- Grip layer under the metal foot of a small walking robot, for tables and classroom floors.
- Datum: the point below the ankle shaft. The foot reaches 25.7 mm inward, 50 mm outward, 55.5 mm to the toe and 62.5 mm to the heel.
- Its long sides are straight from 47 mm ahead to 56 mm behind. Toe and heel edges run from 6 mm inward to 30.5 mm outward, joined to the sides by slanted edges.
- Along the long sides the metal curls up in a 3 mm outside radius.
- Under the ankle servo the metal has a window, from 14 mm inward to 38.3 mm outward and 24 mm ahead and behind. The servo stays 3 mm above the pad.
- The ankle's height is set for 1 mm under the foot.
- One foot carries up to 17.7 N.
- Left and right feet are mirror images; 2,000 pads a year.

A flat layer of even thickness is cheapest as die-cut rubber sheet, 1 mm thick, bonded to the metal. Rubber gives the grip that bare metal lacks.

The pad covers the whole flat underside, so the foot can use all of it before it tips. Toe and heel are flush with the metal, with 4 mm corner radii. Along the sides, the pad ends at the edges of the flat, 22.7 mm inward and 47 mm outward, and runs from 47 mm ahead to 56 mm behind. There, 3 mm inside the foot's outer face, the metal begins to curl up. A pad that stopped only 1 mm inside that face wouldn't show beyond the foot either, but its outer 2 mm of rubber would hang free, up to 0.8 mm below the metal, where no adhesive holds them and a scuff can start to peel the pad.

It has no holes and no marked face, and closes the foot's window from below. Turned over, the right pad becomes the left one, so one cutting die makes all 2,000. The adhesive goes on at assembly, on whichever side faces the foot.

The part in OpenSCAD (millimetres):

```openscad
// Sole pad. Turned over, it fits the other foot.

$fn = 96;

PAD_T = 1;
SOLE_IN = -25.7;
SOLE_OUT = 50;
TOE_IN = -6;
TOE_OUT = 30.5;
TOE = -55.5;
RIM_FRONT = -47;
RIM_REAR = 56;
HEEL = 62.5;
CURL_R = 3;  // outside radius of the metal's long sides; the pad ends where the curl begins

PAD_OUTLINE = [
    [SOLE_IN + CURL_R, RIM_REAR, 1],
    [SOLE_IN + CURL_R, RIM_FRONT, 1],
    [TOE_IN, TOE, 4],
    [TOE_OUT, TOE, 4],
    [SOLE_OUT - CURL_R, RIM_FRONT, 1],
    [SOLE_OUT - CURL_R, RIM_REAR, 1],
    [TOE_OUT, HEEL, 4],
    [TOE_IN, HEEL, 4]
];

// Outward normal of the edge from a to b, counterclockwise.
function normal(a, b) = [b.y - a.y, a.x - b.x] / norm([b.x - a.x, b.y - a.y]);

// The arc that rounds corner p, between its neighbours a and b.
function corner(a, p, b) =
    let (
        n0 = normal(a, p),
        n1 = normal(p, b),
        r = p[2],
        centre = [p.x, p.y] - r * (n0 + n1) / (1 + n0 * n1),
        start = atan2(n0.y, n0.x),
        turn = acos(n0 * n1),
        steps = ceil($fn * turn / 360)
    )
    [for (i = [0 : steps])
        let (angle = start + turn * i / steps)
        centre + r * [cos(angle), sin(angle)]];

// A convex face through corners [x, y, radius], counterclockwise.
module outline(points) {
    n = len(points);
    polygon([
        for (i = [0 : n - 1])
            each corner(points[(i + n - 1) % n], points[i], points[(i + 1) % n])
    ]);
}

linear_extrude(height = PAD_T)
    outline(PAD_OUTLINE);
```
